Along the left side of a robot's cabinet runs a light, seen from the corridor. LEDs sit in a channel behind a slot in the plastic shell; this part covers the slot and spreads their light.

Datum: mid-height of the slot, level with the robot's middle; distances run along the robot.
- Slot: 20 mm high, from 152 mm in front of the datum to 158 mm behind it.
- The shell is nearly flat along the side, then rounds the corners. By the slot's front end it has turned about 35°.
- The opening door's edge sweeps close over the front of the shell: keep off its first 6 mm, measured across the robot, and stand out no more than 3 mm.
- Even glow, no visible LED dots, no screws.
- Disinfectant wipes and knocks from trolleys.
- Quantity: 200 a year.

An even glow calls for an opal material, and the corners call for a curved one. A flat strip sprung round them would pull at its bond for years. I therefore drape heated opal acrylic, 2 mm thick, over a buck with the shell's shape and trim it square. A buck is cheap enough for 200 a year. Alcohol in disinfectant wipes crazes acrylic that holds stress, so each strip is annealed after trimming, at about 80 °C for two hours, and cooled slowly before it is bonded.

The strip is 24 high, so it overlaps the slot by 2 above and below for the adhesive. In front it ends 7 from the shell's edge at mid-thickness and 6.2 at its glued face, clear of the door's sweep. Both ends are cut square to the strip's face. Cut along and across the robot, the glued face would lap the slot's front end by only 0.7, too little to keep wiping fluid out; cut square, it laps by about 2, as it does above and below. At the rear nothing limits it, so it runs on round the corner by about 13.

It lies on the outside of the shell over a 0.15 glue line and stands out just over 2. Having one thickness throughout, it dims the light equally along its length, and the square outline needs only straight cuts.

The model, in build123d:

```python
"""Left band. The origin is on the floor in the robot's middle, 676 below the brief's datum; the front is -y, and left, seen from the front, is -x."""

import math
from functools import cache
from build123d import *

CUT, KEEP = Mode.SUBTRACT, Mode.INTERSECT
FRONT = (0, -1, 0)
BACK = (0, 1, 0)


def polar(r, angle, about=(0, 0)):
    return about[0] + r * math.cos(math.radians(angle)), about[1] + r * math.sin(math.radians(angle))


CABINET = ((340, 243, 243, 243, 2), (385, 243, 243, 243, 2), (430, 234, 230, 235, 2.17), (500, 218, 207, 220, 2.85),
           (580, 203, 190, 207, 4.2), (670, 196, 182, 202, 5.6), (800, 197, 177, 215, 6), (1000, 203, 172, 252, 7))
GLAZING = 2  # opal acrylic, annealed after trimming
BOND = 0.15
DOOR_HALF = 171
DOOR_GAP = 2.5
SIDE_X = DOOR_HALF + DOOR_GAP
BAND_Z = 676
BAND_H = 24


def slab(x0, x1, y0, y1, z0, z1):
    return Solid.make_box(x1 - x0, y1 - y0, z1 - z0, Plane((x0, y0, z0)))


def row_at(rows, z):
    """A row at any height, on curves that pass through the given rows and never overshoot."""
    rates = [[(v - u) / (b[0] - a[0]) for u, v in zip(a, b)] for a, b in zip(rows, rows[1:])]
    slopes = [rates[0], *([2 * p * q / (p + q) if p * q > 0 else 0 for p, q in zip(a, b)] for a, b in zip(rates, rates[1:])), rates[-1]]
    k = min(max(sum(r[0] <= z for r in rows) - 1, 0), len(rows) - 2)
    h = rows[k + 1][0] - rows[k][0]
    t = (z - rows[k][0]) / h
    return [(1 + 2 * t) * (1 - t) ** 2 * a + t * (1 - t) ** 2 * h * p + t * t * (3 - 2 * t) * b + t * t * (t - 1) * h * q
            for a, b, p, q in zip(rows[k], rows[k + 1], slopes[k], slopes[k + 1])][1:]


def plan_point(row, turn):
    half, front, back, n = row
    c, s = polar(1, turn)
    k = (abs(c) ** n + abs(s) ** n) ** (-1 / n)
    return half * k * c, (back if s > 0 else front) * k * s


def skin_point(rows, z, turn, out=0):
    def at(z, turn):
        return Vector(*plan_point(row_at(rows, z), turn), z)
    normal = (at(z, turn + 0.1) - at(z, turn - 0.1)).cross(at(z + 1, turn) - at(z - 1, turn)).normalized()
    return at(z, turn) + Vector(normal.X, normal.Y) * (out / (1 - normal.Z ** 2))


def ring(point, count=60):
    """A closed curve through point(turn), starting at the back."""
    points = [point(90 + 360 * k / count) for k in range(count)]
    return Wire([Edge.make_spline(points, periodic=True, parameters=list(range(count + 1)))])


@cache
def skin(rows, out=0):
    """The cabinet's outer shape as one solid, grown by out."""
    heights = [rows[0][0] + (rows[-1][0] - rows[0][0]) * k / (2 * len(rows)) for k in range(2 * len(rows) + 1)]
    return Solid.make_loft([ring(lambda turn: skin_point(rows, z, turn, out)) for z in heights])


def pierce(solid, start, way):
    """Where a line from inside leaves a solid, and the normal there."""
    hits = solid.find_intersection_points(Axis(start, way))
    return max(hits, key=lambda hit: hit[0].dot(Vector(way)))


def on_side(shape, side):
    """A piece of the right side, or its mirror image."""
    with BuildPart(mode=Mode.PRIVATE) as part:
        add(shape) if side > 0 else mirror(shape, about=Plane.YZ)
    return part.part


side = -1

x = SIDE_X + (7 if side < 0 else 2)  # the door's edge swings over the left one's end
with BuildPart() as part:
    add(slab(x - GLAZING, 300, -300, 300, BAND_Z - BAND_H / 2, BAND_Z + BAND_H / 2))
    add(skin(CABINET, BOND + GLAZING), mode=KEEP)
    add(skin(CABINET, BOND), mode=CUT)
    for way, turn in ((FRONT, 1), (BACK, -1)):  # the ends are cut square to the face, so that the glue laps the slot's front end
        point, normal = pierce(skin(CABINET, BOND + GLAZING / 2), (x, 0, BAND_Z), way)
        split(bisect_by=Plane(point, z_dir=normal.cross(Vector(0, 0, turn))), keep=Keep.BOTTOM)

result = on_side(part.part, side)
```
